The shoulder axis of our robot needs an end stop that gives a little. One sits on the lower arm at each end of the travel: two per robot, 600 a year.

Measure radii from the shoulder axis, and heights from the milled floor on the arm's inner face. The turret's lug has a flat that lies in a plane through the axis. It spans radii of about 167 to 222 mm and heights of 2 to 24 mm. Above that the lug stays as cast, and juts about 2.5 mm past the flat. When it arrives, it is parallel to a milled wall on the arm, 18 mm behind the contact plane. The rim of the turret's boss passes 25 mm above the floor. Turret and arm are ductile iron.

The drive can press with its peak torque of 7,800 N m. The controller normally brakes before the stop, and a buffer may be replaced after a crash.

A force of 7,800 / 0.195 = 40 kN has to pass from the lug into the arm's wall, so the buffer is a plain block squeezed between two flats. Cast PA6 is softer than the iron on both sides and still bears the pressure. At 600 a year it is milled from plate.

The block is 54 mm long, 18 mm thick and 22 mm high. The lug meets 20 mm of that height, and the corners are rounded by 1 mm, which leaves 52 × 20 mm of contact and about 38 MPa. Above it, 3 mm stay free to the turret's boss, and 2 mm to the cast part of the lug, which reaches over the block's edge at the stop.

Two M5 screws, 32 mm apart, hold it to the floor. They carry none of the blow, since the wall stands directly behind the block. Their heads bear 6 mm below the top, out of the turret's way.

The part in CadQuery (millimetres):

```python
"""J2 buffer. The origin lies on the floor under the middle of the block, 195 mm out from the shoulder axis (J2) and 9 mm behind the contact plane; x points away from the axis, z up from the floor."""

import cadquery as cq

CLEAR = {3: 3.4, 4: 4.5, 5: 5.5, 6: 6.6, 8: 9, 10: 11, 12: 13.5, 16: 17.5}
SINK = {3: 6.5, 4: 8, 5: 10, 6: 11, 8: 14.5, 10: 17.5, 12: 20, 16: 26}
start, end, thickness, height = 168, 222, 18, 22
BUFFER_SINK = 6

heel = 1

x, y = (end - start) / 2, thickness / 2
buffer_screws = [((end - start - 22) / 2, 0), (-(end - start - 22) / 2, 0)]

block = (
    cq.Workplane("XY")
    .rect(2 * x, 2 * y)
    .extrude(height)
    .edges("|Z")
    .fillet(heel)
    .faces(">Z")
    .workplane(origin=(0, 0, height))
    .pushPoints(buffer_screws)
    .cboreHole(CLEAR[5], SINK[5], BUFFER_SINK)
)

result = block
```
